Nine steel plates split and cool the arc in a breaker. Two side pieces, one on each edge, must hold them parallel and keep them apart electrically. That is a million side pieces a year.

The plates are 0.8 mm thick, 12 mm high and 5.6 mm wide, and stand 1.6 mm from centre to centre. Each has a tab 4 mm high in the middle of either edge. The stack goes into a slot 15.1 mm long between two live conductors. The chamber is 7.3 mm wide, so each side has 0.85 mm beyond the plates, of which the tab ends need 0.3 mm. The arc burns for a few milliseconds right beside these pieces, and they must not melt or leave a conducting track.

Arc heat rules out an ordinary thermoplastic, which would melt beside the plates. Vulcanised fibre chars slowly and gives off gas that helps to cool the arc. It comes as sheet and blanks cleanly, so one stroke of a compound die makes the outline and all nine slots together.

The sheet is 0.5 mm thick, which with the 0.3 mm for the tab ends stays inside the 0.85 mm. The slots are 0.8 x 4 mm, the size of the tabs, so the plates sit tight and cannot tilt toward each other. At 1.6 mm pitch, 0.8 mm of fibre remains between slots.

The piece is 15 mm long for the 15.1 mm space, which leaves 0.7 mm outside the end slots. It is 12 mm high like the plates, with 0.4 mm corner radii.

The model, in CadQuery:

```python
"""Line cheek."""

import cadquery as cq

LINE, NEUTRAL = 1, -1
CHUTE_L = 12
ARC_T = 0.8
ARC_PITCH = 1.6
ARC_TAB = 4
CHEEK_T = 0.5
CHUTES = {LINE: (25.5, 9), NEUTRAL: (28.7, 5)}  # middle, plates
plates = CHUTES[LINE][1]

slots = (
    cq.Workplane("XY")
    .rarray(ARC_PITCH, 1, plates, 1)
    .box(ARC_T, ARC_TAB, CHEEK_T)
)

result = (
    cq.Workplane("XY")
    .box(plates * ARC_PITCH + 0.6, CHUTE_L, CHEEK_T)
    .edges("|Z")
    .fillet(0.4)
    .cut(slots)
)
```
